Five times a year, a powered leg frame needs this left knee housing, which passes up to 48 N m from the knee's drive hub to the shank bar; positions are from the knee axis and the leg bar's mid-plane. The hub is a 45 mm cup with a 62 mm flange, six M4 threads and two 4 mm dowels on a 54 mm circle, seated 5 mm inboard, with a lead that leaves on the axis through a 9 mm hole, and a gear turns from 31 mm outward. The 20 mm thick shank bar starts 52 mm below the axis and takes four M5 × 30 screws on its outer face, on a 29 × 30 mm grid centred 78 mm down, a stop block sits 44 mm above the axis on two M3 screws, 25 mm out and 4 and 28 mm forward, and the thigh's motor bracket, whose flat underside is 56 mm from the axis, 84 mm wide and begins 23 mm out, must be stopped at 112° of bend.

The housing must turn torque at a round flange into torque at a flat bar. I mill both seats in one piece of 6061-T6 plate, 40 mm thick, so no joint lies between them.

At the hub, a 5 mm floor takes the countersunk screws, and a 44.9 mm pilot guides the cup on until its two dowels centre it. Below 50 mm the inner half is cut away, and a 20 mm thick tail lies on the bar. Its four M5 screws sit 20.9 mm from their centre, so 48 N m loads each with 48 / (4 × 0.0209) = 575 N. Each screw has 10 mm left for the bar's thread.

The rear corner forms the bend stop. Its short sloping face lies in the plane that the bracket's underside reaches at 112°, so they meet flat. At a lever of about 37 mm the contact takes 1.3 kN.

The roof is 12 mm thick, which gives the stop block's M3 screws a full-depth thread. A pocket in the tail, closed by a 4 mm wall, saves mass.

The model, in OpenSCAD:

```openscad
// Knee housing left.

$fn = 96;
eps = 0.01;

KNEE_STOPS = [-5, 112];
CLEAR = [[3, 3.4], [4, 4.5], [5, 5.5], [6, 6.6]];
SUNK_HEAD = 2.24;  // ISO 10642 head, in diameters
DOWEL_SLIP = 0.03;  // an ISO 8734 dowel is set in one piece with retaining compound, and slides in the others
BAR_T = 20;
BAR_W = 40;
BAR_FACE = BAR_T / 2;
TAIL_Z = -78;
SEAT_GRID = [29, 30];
BRACKET_Z = 56;
POCKET_R = 5.5;
HUB_X = [-5, 19];
HUB_BORE = 45;
FLANGE_CIRCLE = 54;
FLANGE_SCREWS = 6;
LEAD_HOLE = 9;
HOUSING_X = [-10, 30];
HOUSING_Y = 40;
HOUSING_TOP = 44;
KNEE_BEVEL = 14;
TAIL_END = -100;
TAIL_STEP = -50;
TAIL_REAR = 22;
TAIL_TAPER = -72;
WINDOW = 54;
WINDOW_X = 6;
WALL = 4;
ROOF = 6;
HOUSING_FLOOR = HUB_X[0] - HOUSING_X[0];
BOSS_D = HUB_BORE - 0.1;  // the pilot in the hub's mouth
BOSS_X = 0;
STOP_SCREW_X = 25;
KNEE_STOP_SCREWS = [-28, -4];
KNEE_HEEL = 36;
BOSS_T = BOSS_X - HOUSING_X[0];
ROOM_Y = HOUSING_Y - WALL;

// A hole down from the origin. mouth: diameter of the countersink or lead-in.
module hole(d, depth, mouth = 0) {
    translate([0, 0, -depth - eps])
        cylinder(d = d, h = depth + 2 * eps);
    if (mouth > 0)
        translate([0, 0, -(mouth - d) / 2])
            cylinder(d1 = d, d2 = mouth + 2 * eps, h = (mouth - d) / 2 + eps);
}

module oblong(u0, u1, v0, v1) {
    translate([u0, v0]) square([u1 - u0, v1 - v0]);
}

module round_corners(r) {
    offset(r = r) offset(delta = -r) children();
}

// Extrudes a sketch of (y, z).
module along_x(x0, x1) {
    translate([x0, 0, 0])
        rotate([90, 0, 90])
            linear_extrude(height = x1 - x0) children();
}

module flange_holes() {
    for (k = [0 : FLANGE_SCREWS - 1]) {
        angle = 360 * k / FLANGE_SCREWS;
        translate([HOUSING_X[0], FLANGE_CIRCLE / 2 * sin(angle), FLANGE_CIRCLE / 2 * cos(angle)])
            rotate([0, -90, 0])
                hole(lookup(4, CLEAR), HOUSING_FLOOR, SUNK_HEAD * 4);
    }
    for (side = [-1, 1])
        translate([HOUSING_X[0], side * FLANGE_CIRCLE / 2, 0])
            rotate([0, -90, 0])
                hole(4 + DOWEL_SLIP, HOUSING_FLOOR, 4.6);
    // The torque gauges' lead and its plug pass on the joint's axis.
    translate([HOUSING_X[0], 0, 0])
        rotate([0, -90, 0])
            hole(LEAD_HOLE, BOSS_T, LEAD_HOLE + 2);
}

// Height at y of a plane that lies `reach` from the joint axis, and has come `angle` forward of level above it.
function stop_height(y, angle, reach = BRACKET_Z) = (reach + y * sin(angle)) / cos(angle);

module housing_window() {
    oblong(-HOUSING_Y - BAR_T, HOUSING_Y + BAR_T, -WINDOW / 2, WINDOW / 2);
}

// The pocket's floor, round the pilot.
module flange_seat() {
    difference() {
        knee_room();
        circle(d = BOSS_D);
    }
}

module hollow_housing() {
    along_x(BOSS_X, HOUSING_X[1] + eps) knee_room();
    along_x(HUB_X[0], BOSS_X + eps) flange_seat();
    along_x(WINDOW_X, HOUSING_X[1] + eps) housing_window();
}

module knee_housing_holes() {
    flange_holes();
    for (i = [-1, 1], j = [-1, 1])
        translate([HOUSING_X[1], i * SEAT_GRID[0] / 2, TAIL_Z + j * SEAT_GRID[1] / 2])
            rotate([0, 90, 0])
                hole(lookup(5, CLEAR), HOUSING_X[1] - BAR_FACE);
    for (y = KNEE_STOP_SCREWS)
        translate([STOP_SCREW_X, y, HOUSING_TOP])
            hole(3, 2 * ROOF);
}

// The bracket's rear edge lies flat on its heel at the end of flexion.
module knee_outline() {
    y = HOUSING_Y;
    z = HOUSING_TOP;
    // rounds the one inner corner, where the tail begins to taper
    offset(r = -10) offset(delta = 10)
        polygon([
            [-y, z],
            [-y, TAIL_END],
            [TAIL_REAR, TAIL_END],
            [TAIL_REAR, TAIL_TAPER],
            [KNEE_HEEL, stop_height(KNEE_HEEL, -KNEE_STOPS[1])],
            [y, stop_height(y, -KNEE_STOPS[1])],
            [y, z - KNEE_BEVEL],
            [y - KNEE_BEVEL, z]
        ]);
}

// The pocket for the hub.
module knee_room() {
    y = ROOM_Y;
    top = HOUSING_TOP - 2 * ROOF;
    bottom = TAIL_STEP + WALL;
    round_corners(POCKET_R)
        polygon([
            [-y, top],
            [-y, bottom],
            [y - KNEE_BEVEL, bottom],
            [y, bottom + KNEE_BEVEL],
            [y, top]
        ]);
}

module knee_step() {
    oblong(-HOUSING_Y - BAR_T, HOUSING_Y + BAR_T, TAIL_END - BAR_T, TAIL_STEP);
}

module tail_pocket() {
    round_corners(POCKET_R)
        oblong(-ROOM_Y, -BAR_W / 2 - 2, TAIL_END + WALL, TAIL_STEP - WALL);
}

module knee_housing_left() {
    difference() {
        along_x(HOUSING_X[0], HOUSING_X[1]) knee_outline();
        hollow_housing();
        along_x(HOUSING_X[0] - eps, BAR_FACE) knee_step();
        along_x(BAR_FACE - eps, HOUSING_X[1] - WALL) tail_pocket();
        knee_housing_holes();
    }
}

knee_housing_left();
```
